An injector is operated from a hand-sized keypad; this is its upper shell. Origin: middle of the front edge, on the top face. The lower shell meets it 9 mm down, with an outline of 146 x 174 mm, 7 mm corners and a 3 mm wall, and is screwed up into it at (±61, 14) and (±61, 116) with 2.9 mm tapping screws. Twenty rubber keys, 16.6 mm square with 19 mm skirts, stand at x = 0, ±21, ±42 and y = 28, 47.5, 67, 86.5. Their circuit board lies 7.3 mm down, fixed at (±40, 11.5) and (±40, 104.5); the display's board lies 10.5 mm down, fixed at (±54.5, 126.5) and (±54.5, 155.5), both with 2.2 mm screws. The display shows 96 x 16 mm at y = 141. Fingers press with up to 10 N. 300 a year.

Twenty-one openings and twelve screw points in one thin shell suit injection moulding in ABS, even at 300 a year: one shot replaces a long milling job. All posts and openings run square to the top face, so the mould opens in one direction without slides.

The wall is 3 mm with 1 degree of draft. The front panel is sunk 0.6 mm. The key openings are 17.2 mm square, 0.3 mm clear of each key, and hold back its skirt.

Eight slim bosses, 4.6 mm at their ends, reach down to the two boards and have 1.7 mm holes. Their walls of about 1.45 mm are thinner than the 2.4 mm panel, which limits sink marks. Four posts of 5.8 mm end at the seam, with cored 2.3 mm holes for the lower shell's screws. Inside, the edge under the top has a 1.2 mm radius.

CAD program (FreeCAD, mm):

```python
"""Keypad top."""

import math
import FreeCAD as App
import Part
from FreeCAD import Vector

UP = Vector(0, 0, 1)
DOWN = Vector(0, 0, -1)


def both(half, middle=0):
    """From one side to the other."""
    return (middle - half, middle + half)


def grid(xs, ys):
    return [(x, y) for x in xs for y in ys]


PILOT_HOLE = 2.3  # for 2.9 tapping screws
CONSOLE_WALL = 3
CONSOLE_DRAFT = 1
KEY = 16.6
KEY_WELL = 7.3
KEY_PITCH = 21
PAD_BOX = (146, 174, 30)
PAD_SEAM = 9
PAD_KEYS, PAD_DISPLAY = grid([KEY_PITCH * k for k in range(-2, 3)], (28, 47.5, 67, 86.5)), (141, 96, 16)
PAD_POSTS = grid(both(61), (14, 116))
PAD_COVE = 1.2
KEY_CARD_V = 58
KEY_CARD_HOLES = grid(both(40), both(46.5))
DISPLAY_HOLES, DISPLAY_DEPTH = grid(both(54.5), both(14.5)), 10.5


def shifted(spots, by):
    return [(x + by[0], y + by[1]) for x, y in spots]


def block(xs, ys, zs, r):
    """A block between limits, with its upright edges rounded."""
    bar = Part.makeBox(xs[1] - xs[0], ys[1] - ys[0], zs[1] - zs[0], Vector(xs[0], ys[0], zs[0]))
    return bar.makeFillet(r, [e for e in bar.Edges if e.BoundBox.ZLength > (zs[1] - zs[0]) / 2])


def holes(d, depth, way, points):
    """Holes into a face that looks the given way."""
    return [Part.makeCylinder(d / 2, depth, p, way * -1) for p in points]


def under(spots, depth):
    """Points at a depth below the top face."""
    return [Vector(x, y, -depth) for x, y in spots]


def rounded_rectangle(xs, ys, r, z):
    (x0, x1), (y0, y1) = xs, ys
    return Part.Wire([
        Part.makeLine(Vector(x0 + r, y0, z), Vector(x1 - r, y0, z)),
        Part.makeCircle(r, Vector(x1 - r, y0 + r, z), UP, 270, 360),
        Part.makeLine(Vector(x1, y0 + r, z), Vector(x1, y1 - r, z)),
        Part.makeCircle(r, Vector(x1 - r, y1 - r, z), UP, 0, 90),
        Part.makeLine(Vector(x1 - r, y1, z), Vector(x0 + r, y1, z)),
        Part.makeCircle(r, Vector(x0 + r, y1 - r, z), UP, 90, 180),
        Part.makeLine(Vector(x0, y1 - r, z), Vector(x0, y0 + r, z)),
        Part.makeCircle(r, Vector(x0 + r, y0 + r, z), UP, 180, 270),
    ])


def drafted(width, ys, corner, level, height):
    """A rounded box that narrows upward from a level."""
    draft = height * math.tan(math.radians(CONSOLE_DRAFT))
    base = rounded_rectangle(both(width / 2), ys, corner, level)
    end = rounded_rectangle(both(width / 2 - draft), (ys[0] + draft, ys[1] - draft), corner - draft, level + height)
    return Part.makeLoft([base, end], True, True)


def towers(d, length, way, points):
    """Round posts that widen from their ends."""
    wide = d / 2 + length * math.tan(math.radians(CONSOLE_DRAFT))
    return [Part.makeCone(d / 2, wide, length, p, way) for p in points]


def cored(d, depth, points):
    """Moulded holes for tapping screws, open downward, with draft."""
    return towers(d - depth * math.tan(math.radians(CONSOLE_DRAFT)), depth, DOWN, [p + UP * depth for p in points])


def panel_bosses(display):
    """Ends and depths of the bosses that hold the board and the display."""
    patterns = ((shifted(KEY_CARD_HOLES, (0, KEY_CARD_V)), KEY_WELL), (shifted(DISPLAY_HOLES, (0, display[0])), DISPLAY_DEPTH))
    return [(under(spots, depth), depth) for spots, depth in patterns]


def panel_screw_holes(display):
    cuts = []
    for ends, depth in panel_bosses(display):
        cuts += holes(1.7, depth - 1.8, DOWN, ends)
    return cuts


def key_panel(keys, display):
    """Openings for keys and display, with the bosses behind them."""
    v, width, height = display
    bosses = []
    for ends, depth in panel_bosses(display):
        bosses += towers(4.6, depth - 2, UP, ends)
    openings = [block(both(KEY / 2 + 0.3, x), both(KEY / 2 + 0.3, y), both(CONSOLE_WALL + 0.5), r=1.3) for x, y in keys]
    openings.append(block(both(width / 2), both(height / 2, v), both(CONSOLE_WALL + 0.5), r=1))
    return bosses, openings


def keypad_top_body(inset=0):
    """The skin above the seam, or with an inset the room inside it; z = 0 is the top face."""
    width, depth, _ = PAD_BOX
    skin = drafted(width - 2 * inset, (inset, depth - inset), 7 - inset, -PAD_SEAM, PAD_SEAM - inset)
    rim = [e for e in skin.Edges if e.CenterOfMass.z > -inset - 0.01]
    skin = skin.makeFillet(PAD_COVE if inset else 2, rim)
    if not inset:
        skin = skin.cut(block(both(width / 2 - 8), (8, depth - 8), (-0.6, 1), r=2))  # sunk front panel
    return skin


top = keypad_top_body().cut(keypad_top_body(CONSOLE_WALL))
bosses, openings = key_panel(PAD_KEYS, PAD_DISPLAY)
posts = towers(5.8, PAD_SEAM - 2, UP, under(PAD_POSTS, PAD_SEAM))
top = top.multiFuse(bosses + posts).removeSplitter()
top = top.cut(
    openings
    + panel_screw_holes(PAD_DISPLAY)
    + cored(PILOT_HOLE, PAD_SEAM - 2.2, under(PAD_POSTS, PAD_SEAM))
)

result = top
Part.show(result)
```
